In a ball nut, this part lifts the balls off the screw and steers them into a return hole. Axes from the screw's centre and the nut's middle: Z out through the pick-up point, X the way the balls leave, Y along the screw.

- Balls: 3.175 mm, about 2 m/s, both directions. They leave a 7.8 mm radius helix (lead 10) at Y 13.4.
- Return hole: 3.6 mm, parallel to Y, centre X 11.6, Z 7.8.
- Seat: a slot-shaped notch 7 mm wide, centres from X 0 to 12.6 at Z 6.2, from Y 9.9 to the end face at Y 36.5, with a 0.5 mm radius round its floor. At the face is a recess 2 mm deep and 5.2 wide, centres from (9.5, 6.2) to (9.5, 10), with the same radius round its floor.
- A cap closes the end face.
- The screw is 15 mm. The nut's bore is 16 up to Y 16, and 20 from there to the end face.
- Greased, with no metal wear debris allowed.
- 2,000 a year.

Balls strike this part at 2 m/s, so it should be slippery and quiet: acetal, injection moulded.

The ball way is 3.6 mm wide and leaves along the helix's own tangent, so the balls are not knocked sideways. It then bends on a 4.8 mm radius, 1.5 ball diameters, into the return hole. It is open on its outer side, where the notch's wall closes it, so the mould needs no core inside a curved tube.

The mould opens across the length. The long sides therefore need no draft, and the body fills the notch from end to end with 0.04 mm of play round its outline. A tab 1.85 mm thick keys it in the recess, and the cap shuts it in.

There is play in length too: body and tab are 26.27 and 1.85 mm long, 0.3 and 0.15 mm less than notch and recess are deep. With none, a moulding only 0.05 mm too long would hold the cap off the end face. Cut to ISO 2768-m, the notch may also be 0.2 mm shallow and the recess 0.1 mm, which leaves 0.1 and 0.05 mm for the moulding. The balls press the part against the cap in both directions, so the play stays at the inner end.

A tongue reaches into the screw's groove to lift the balls. Its tip is rounded 0.25 mm smaller in radius than the ball, so it never rubs. A pocket 5 mm deep thins the thick end.

The model, in build123d:

```python
"""Deflector. Leads the nut's balls from the helix into the return hole. It is moulded across its length, so that it fills its notch
without draft from end to end; the tab keys it, and the end cap keeps it in."""

from math import acos, atan, cos, degrees, pi, radians, sqrt, tan
from build123d import *

ROOT_R = 0.5  # inside corners of hardened and moulded pieces
LEAD = 10
NUT_BALL, BALL_CIRCLE_R = 3.175, 7.8
LEAD_ANGLE = degrees(atan(LEAD / (2 * pi * BALL_CIRCLE_R)))
BODY_L = 73
NUT_BORE = 16
CIRCUIT_TURNS = 3
NUT_RETURN_R, NUT_RETURN_D, BEND_R = 14, 3.6, 4.8  # the balls turn on 1.5 diameters
NOTCH_R, NOTCH_GAP, NOTCH_PAST, DEFLECTOR_PLAY = 3.5, 0.1, 1, 0.04  # the notch clears the return hole by the gap, and runs on past it
TAB_R, TAB_X, TAB_Z, TAB_T = 2.6, 9.5, 10, 2
END_PLAY, TAB_PLAY = 0.3, 0.15  # short of the floors of notch and recess, so that the cap always closes
TONGUE_GAP, TONGUE_X, TONGUE_ANGLES, TONGUE_FLARE = 0.25, 3, (15, 58), 20  # clear of the screw's groove; its tip; degrees past the pick-up point
CORING_X, CORING_Y, CORING_W, CORING_L, CORING_DEPTH = 11, 26, 6, 14, 5
SHUT_OFF, GATE_ROOM = 3, 0.6  # lean of a mould's shut-off, and room for a gate's stub
PICK_UP = degrees(acos(BALL_CIRCLE_R / NUT_RETURN_R))
TANGENT_L = sqrt(NUT_RETURN_R**2 - BALL_CIRCLE_R**2)
PICK_UP_Y = LEAD * (CIRCUIT_TURNS / 2 - PICK_UP / 360)
RISE = tan(radians(LEAD_ANGLE))
NOTCH_Y = PICK_UP_Y + (TANGENT_L - BEND_R) * RISE - BEND_R / cos(radians(LEAD_ANGLE))
NOTCH_Z = BALL_CIRCLE_R + NUT_RETURN_D / 2 + NOTCH_GAP - NOTCH_R
CAP_DRAFT = 0.6
PIN_DRAFT = 0.8
CAP_WALL = 1.6


def across(y, z=0):
    """The plane across the screw at y; its own x and y are x and z, and it faces -y."""
    return Plane(origin=(0, y, z), x_dir=(1, 0, 0), z_dir=(0, -1, 0))


def pocket(outline, depth, way=(0, 0, -1), draft=0):
    """The room behind a sketch, with a radius round its floor."""
    with BuildPart() as room:
        extrude(outline, depth, dir=way, taper=draft)
        fillet(room.faces().sort_by(Axis((0, 0, 0), way))[-1].edges(), ROOT_R)
    return room.part


def on_helix(y, angle=0):
    """Where a length of helix starts at y, if the helix crosses +z at y = 0, or is turned from there by the angle; tongue() moves it on to the pick-up point."""
    return Location(Plane(origin=(0, y, 0), x_dir=(0, 0, 1), z_dir=(0, 1, 0))) * Rotation(0, 0, 360 * y / LEAD + angle)


def notch_outline(radius):
    """The slot from the pick-up point to the nut's return hole; its outer wall carries on from the groove's floor."""
    with BuildSketch() as outline:
        SlotArc(Edge.make_line((0, NOTCH_Z), (TANGENT_L + NOTCH_PAST, NOTCH_Z)), 2 * radius)
    return outline.sketch


def tab_outline(radius):
    with BuildSketch() as outline:
        SlotArc(Edge.make_line((TAB_X, NOTCH_Z), (TAB_X, TAB_Z)), 2 * radius)
    return outline.sketch


def return_path(start=0):
    """The balls' way through a deflector, from x = start on the helix's tangent to the middle of the return hole."""
    with BuildLine(Plane.XY.offset(BALL_CIRCLE_R)) as path:
        FilletPolyline((start, PICK_UP_Y + start * RISE), (TANGENT_L, PICK_UP_Y + TANGENT_L * RISE), (TANGENT_L, 0), radius=BEND_R)
    return path.wire()


def deflector_passage():
    """The ball way: both walls of the bend are in the deflector, and the notch's outer wall closes it."""
    r, high, path = NUT_RETURN_D / 2, NOTCH_R, return_path(-2 * NOTCH_R)
    side = Vector(r, 0).rotate(Axis.Z, -SHUT_OFF)
    top = side.X + (high - side.Y) * tan(radians(SHUT_OFF))
    with BuildPart() as passage:
        with BuildSketch(Plane(origin=(TANGENT_L, 0, BALL_CIRCLE_R), x_dir=(1, 0, 0), z_dir=(0, -1, 0))):
            with BuildLine():
                Polyline(side, (top, high), (-top, high), (-side.X, side.Y))
                ThreePointArc((-side.X, side.Y), (0, -r), side)
            make_face()
        sweep(path=path)
    return passage.part


def tongue():
    """The finger that fills the screw's groove, but for a gap, and lifts the balls out."""
    r, (first, last) = NUT_BALL / 2 - TONGUE_GAP, TONGUE_ANGLES
    side = Vector(0, r).rotate(Axis.Z, TONGUE_FLARE)
    root = side + Vector(r, 0).rotate(Axis.Z, TONGUE_FLARE)
    with BuildPart() as finger:
        with BuildLine() as path:
            Helix(LEAD, LEAD * (last - first) / 360, BALL_CIRCLE_R)
        with BuildSketch(Plane.XZ.shift_origin((BALL_CIRCLE_R, 0, 0))):
            with BuildLine():
                Polyline(side, root, (root.X, -root.Y), (side.X, -side.Y))
                ThreePointArc((side.X, -side.Y), (-r, 0), side)
            make_face()
        sweep(path=path.line, is_frenet=True)
    return (Pos(Y=PICK_UP_Y) * on_helix(LEAD * first / 360) * finger.part).split(Plane.YZ.offset(TONGUE_X))


def screw_room():
    return Solid.make_cylinder(NUT_BORE / 2, BODY_L, Plane(origin=(0, 0, 0), z_dir=(0, 1, 0)))


def deflector_coring():
    with BuildSketch(Plane.XY.offset(NOTCH_Z + NOTCH_R)) as mouth:
        with Locations((CORING_X, CORING_Y)):
            RectangleRounded(CORING_W, CORING_L, CAP_WALL)
    return pocket(mouth.sketch, CORING_DEPTH, draft=PIN_DRAFT)


half, radius = BODY_L / 2, NOTCH_R - DEFLECTOR_PLAY
inner_y = NOTCH_Y + END_PLAY
lean = BODY_L / 4 * tan(radians(CAP_DRAFT))
with BuildPart() as deflector:
    extrude(across(half) * notch_outline(radius), half - inner_y)
    chamfer(deflector.faces().sort_by(Axis.Y)[0].edges(), ROOT_R)
    add(pocket(across(half) * tab_outline(TAB_R - DEFLECTOR_PLAY), TAB_T - TAB_PLAY, (0, -1, 0)))
    with BuildSketch(Plane.YZ.shift_origin((0, 0, NOTCH_Z))):  # draft on both ends
        Polygon((inner_y, 0), (inner_y + lean, -BODY_L / 4), (half - lean, -BODY_L / 4), (half, 0), (half - lean, BODY_L / 4), (inner_y + lean, BODY_L / 4), align=None)
    extrude(amount=BODY_L, both=True, mode=Mode.INTERSECT)
    split(bisect_by=Plane.YZ.offset(TANGENT_L + NOTCH_PAST + radius - GATE_ROOM), keep=Keep.BOTTOM)
    add(screw_room(), mode=Mode.SUBTRACT)
    add(tongue())
    add(deflector_passage(), mode=Mode.SUBTRACT)
    add(deflector_coring(), mode=Mode.SUBTRACT)

result = deflector.part
```
